Inside a screw-driven actuator, this slide carries 3 kg hung 140 mm to one side, with 180 N of thrust; 60 a year. From its middle, along/across, and from the actuator's underside up, four guide blocks (40 x 20 mm, tops 25 high, M3 on 16 x 15) lie at ±45/±20.5, and a nut 44 x 28 x 28 mm (M4 on 30 x 20) surrounds the 12 mm screw, 21 high. It rises through a mouth 51 wide with lips from 36 to 39 high, above a space 65 wide, to a 96 x 72 mm plate at 44.5 (M3 at ±22/±32, 3 mm dowels at -11/-32 and 11/32). A sealing strip passes at 45 over 7 x 30 mm rollers on 3 mm axles at ±43; oil holes at 0/10 and ±28/±20.5 need outside access, and a 5 x 10 mm magnet lies at 0/28.5, 26.5 high.

Everything has to line up through a narrow mouth, so this is one block of 6061-T6, milled from above, below and both sides.

The foot is 132 mm long to cover the guide blocks and 62 mm wide. A 49 mm neck leaves 1 mm each side in the mouth, and wings above it carry the plate, 1 mm over the lips.

The side load makes 29 N x 0.14 m = 4.1 N m, or 50 N per block across the 41 mm between rails. Ribs 2 mm deep locate the blocks sideways.

The nut's seat is open to one side for the cutter. Its screws go in from above, so it can be tightened once the screw is in its bearings.

The ends drop to 37.5 mm and roller pockets leave 0.5 mm round each roller, so only the rollers lift the strip. Five side ports meet drilled ways down to the oil holes. The magnet has its own slot.

CAD program (build123d, mm):

```python
"""Lower carriage."""

from collections import namedtuple
from functools import cache
from build123d import *

HALF = 36
LEDGE = 15
MOUTH = 25.5
STRIP_UP = 45
RAIL_Y = 20.5
GUIDE_H = 10
GUIDE_X = 45
GUIDE_W, RIB_H = 20, 2  # the guide blocks lie against a rib under the carriage
SCREW_Z = 21
SCREW_D = 12
NUT = 28
NUT_L = 44
CARRIAGE_END = 48
SPLIT = 44.5
CHANNEL = 28.5
FOOT_END, FOOT_TOP, WING, NUT_SEAT, NUT_SIDE = 66, 32.3, 40, 39, 20  # lower carriage; its foot runs on under the strip
ROLLER_X = 43
ROLLER_D = 7
ROLLER_L = 30
ROLLER_GAP = 0.5
AXLE_D = 3
AXLE_L = 40
ROLLER_Z, ROLLER_POCKET, DECK = STRIP_UP - ROLLER_D / 2, ROLLER_X - ROLLER_D / 2 - ROLLER_GAP, STRIP_UP - ROLLER_D - ROLLER_GAP
STRIP_RELIEF = 2  # the carriage's ends lie so much lower: the strip comes down from the rollers 1.6 clear of them
GREASE_Z, OIL_HOLE_X = (WING + SPLIT) / 2, 17
GREASE_WAYS = [(0, 10), *[(i * (GUIDE_X - OIL_HOLE_X), j * RAIL_Y) for i in (-1, 1) for j in (-1, 1)]]  # over the oil holes of the nut and the four blocks
GUIDES = [(i * GUIDE_X, j * RAIL_Y) for i in (-1, 1) for j in (-1, 1)]
GUIDE_HOLES, NUT_SCREWS = [(i * 8, j * 7.5) for i in (-1, 1) for j in (-1, 1)], [(i * 15, j * 10) for i in (-1, 1) for j in (-1, 1)]
GUIDE_SCREWS = [(x + i, y + j) for x, y in GUIDES for i, j in GUIDE_HOLES]
TABLE_SCREWS = [(i * 22, j * 32) for i in (-1, 1) for j in (-1, 1)]
WING_DOWELS = [(-11, -32), (11, 32)]
FOOT_SIDE, FLAG_Z, FLAG_D, FLAG_L = 31, 26.5, 5, 10  # the switches' magnet lies along the travel, midway between the steel blocks
PY = (0, 1, 0)
NY = (0, -1, 0)
UP = (0, 0, 1)
DOWN = (0, 0, -1)
CUT = Mode.SUBTRACT
THREAD_PITCH = {3: 0.5, 4: 0.7, 5: 0.8, 6: 1, 12: 1.75}
CLEAR = {3: 3.4, 4: 4.5, 5: 5.5, 6: 6.6}
DOWEL_TIGHT = 0.02
Bore = namedtuple("Bore", "kind at way d pitch depth drill drill_depth blind head head_depth")


def block(x0, x1, y0, y1, z0, z1, mode=Mode.ADD):
    with Locations(((x0 + x1) / 2, (y0 + y1) / 2, (z0 + z1) / 2)):
        Box(abs(x1 - x0), abs(y1 - y0), abs(z1 - z0), mode=mode)


def outline(points, plane=Plane.XY):
    """A face inside these corners, whichever way they run."""
    turn = sum(a[0] * b[1] - b[0] * a[1] for a, b in zip(points, [*points[1:], points[0]]))
    return plane * Face(Wire.make_polygon(points if turn > 0 else points[::-1]))


def both_sides(half):
    return [*half, *[(-a, b) for a, b in half[::-1]]]


def turned(profile):
    """A solid of revolution about z through (radius, z) corners."""
    return Solid.revolve(outline(profile, Plane.XZ), 360, Axis.Z)


def bore(p, kind, points, way, d, depth, blind=False, head=0, head_depth=0, pitch=0, past=None):
    """Cuts holes and notes them in the piece's hole table. Tapped and reamed ones are drilled under size first, and deeper (by `past`) if blind."""
    pitch = (pitch or THREAD_PITCH[d]) if kind == "tap" else 0
    drill = round(20 * (d - 0.2)) / 20 if kind == "ream" else round(d - pitch, 1)
    deep = depth + blind * (past if past is not None else 1 if kind == "ream" else 3 * pitch)
    mouth = [(head / 2, 0), (d / 2 if kind == "sink" else head / 2, head_depth)] if head else []
    end = [(drill / 2, depth), (drill / 2, deep), (0, deep + 0.3 * drill)] if blind else [(0, depth)]
    cutter = turned(list(dict.fromkeys([(0, 0), *mouth, (d / 2, head_depth), (d / 2, depth), *end])))
    if not hasattr(p, "holes"):
        p.holes, p.blank = [], p.part
    p.holes += [Bore(kind, tuple(Vector(at)), tuple(Vector(way)), d, pitch, depth, drill, deep, blind, head, head_depth) for at in points]
    add([Plane(at, z_dir=way) * cutter for at in points], mode=CUT)


def drilled(p, points, way, d, depth, blind=False):
    bore(p, "drill", points, way, d, depth, blind)


def tapped(p, points, way, size, depth, blind=False):
    bore(p, "tap", points, way, size, depth, blind)


def reamed(p, points, way, d, depth, blind=False):
    bore(p, "ream", points, way, d, depth, blind)


def counterbored(p, points, way, size, depth, head_depth):
    bore(p, "drill", points, way, CLEAR[size], depth, head={3: 6, 4: 8, 5: 10, 6: 11}[size], head_depth=head_depth)


def finished(p):
    """The piece with its hole table, and with its shape before the holes."""
    part = p.part
    part.holes, part.blank = getattr(p, "holes", []), getattr(p, "blank", None)
    return part


def level(points, z):
    return [(x, y, z) for x, y in points]


NIPPLES = [(x, HALF if y > 0 else -HALF, GREASE_Z) for x, y in GREASE_WAYS]


@cache
def make_lower_carriage():
    foot, neck, tunnel, rib = LEDGE + GUIDE_H, MOUTH - 1, SCREW_D / 2 + 1.5, RAIL_Y - GUIDE_W / 2
    half = [(tunnel, SCREW_Z + tunnel), (tunnel, foot - RIB_H), (rib, foot - RIB_H), (rib, foot), (FOOT_SIDE, foot), (FOOT_SIDE, FOOT_TOP), (neck, FOOT_TOP), (neck, WING),
            (HALF, WING), (HALF, SPLIT)]
    with BuildPart() as p:
        extrude(outline(both_sides(half), Plane.YZ), FOOT_END, both=True)
        for k in (-1, 1):
            block(k * CARRIAGE_END, k * FOOT_END, -HALF, HALF, DECK, SPLIT, CUT)
        with BuildSketch(Plane.XY.offset(SCREW_Z + NUT / 2)):  # seat of the nut
            with Locations((0, NUT_SIDE - HALF)):
                RectangleRounded(NUT_L + 2, 2 * HALF, 5.5)
        extrude(amount=-NUT, mode=CUT)
        block(-FLAG_L, FLAG_L, NUT_SIDE, FOOT_SIDE, foot - RIB_H, foot)  # under the magnet
        with BuildSketch(Plane.XZ.offset(-FOOT_SIDE)):
            with Locations((0, FLAG_Z)):
                SlotCenterToCenter(FLAG_L, FLAG_D + 0.1)
        extrude(amount=FLAG_D, mode=CUT)
        for floor, width in ((SPLIT - STRIP_RELIEF, 2 * CHANNEL), (DECK, ROLLER_L + 2 * ROLLER_GAP)):  # only the rollers bear the strip, and they turn clear of their pockets
            with BuildSketch(Plane.XY.offset(floor)):
                with Locations(*[(k * (ROLLER_POCKET + ROLLER_D), 0) for k in (-1, 1)]):
                    RectangleRounded(2 * ROLLER_D, width, 1.6)
            extrude(amount=SPLIT - floor, mode=CUT)
        with BuildSketch(Plane.XY.offset(ROLLER_Z - AXLE_D / 2)):
            with Locations((-ROLLER_X, 0), (ROLLER_X, 0)):
                SlotCenterToCenter(AXLE_L, AXLE_D + 0.1, rotation=90)
        extrude(amount=ROLLER_D, mode=CUT)
        counterbored(p, level(GUIDE_SCREWS, SPLIT), DOWN, 3, SPLIT - foot, SPLIT - FOOT_TOP)
        counterbored(p, level(NUT_SCREWS, SPLIT), DOWN, 4, SPLIT - SCREW_Z - NUT / 2, SPLIT - NUT_SEAT)
        tapped(p, level(TABLE_SCREWS, SPLIT), DOWN, 3, SPLIT - WING)
        reamed(p, level(WING_DOWELS, SPLIT), DOWN, 3 - DOWEL_TIGHT, SPLIT - WING)
        for (x, y), nipple in zip(GREASE_WAYS, NIPPLES):
            way, seat = NY if y > 0 else PY, foot if x else SCREW_Z + NUT / 2
            bore(p, "tap", [nipple], way, 3, 5, blind=True, past=HALF - abs(y) + 1 - 5)
            drilled(p, [(x, y, seat)], UP, 2, GREASE_Z - seat, blind=True)
    return finished(p)


result = make_lower_carriage()
```
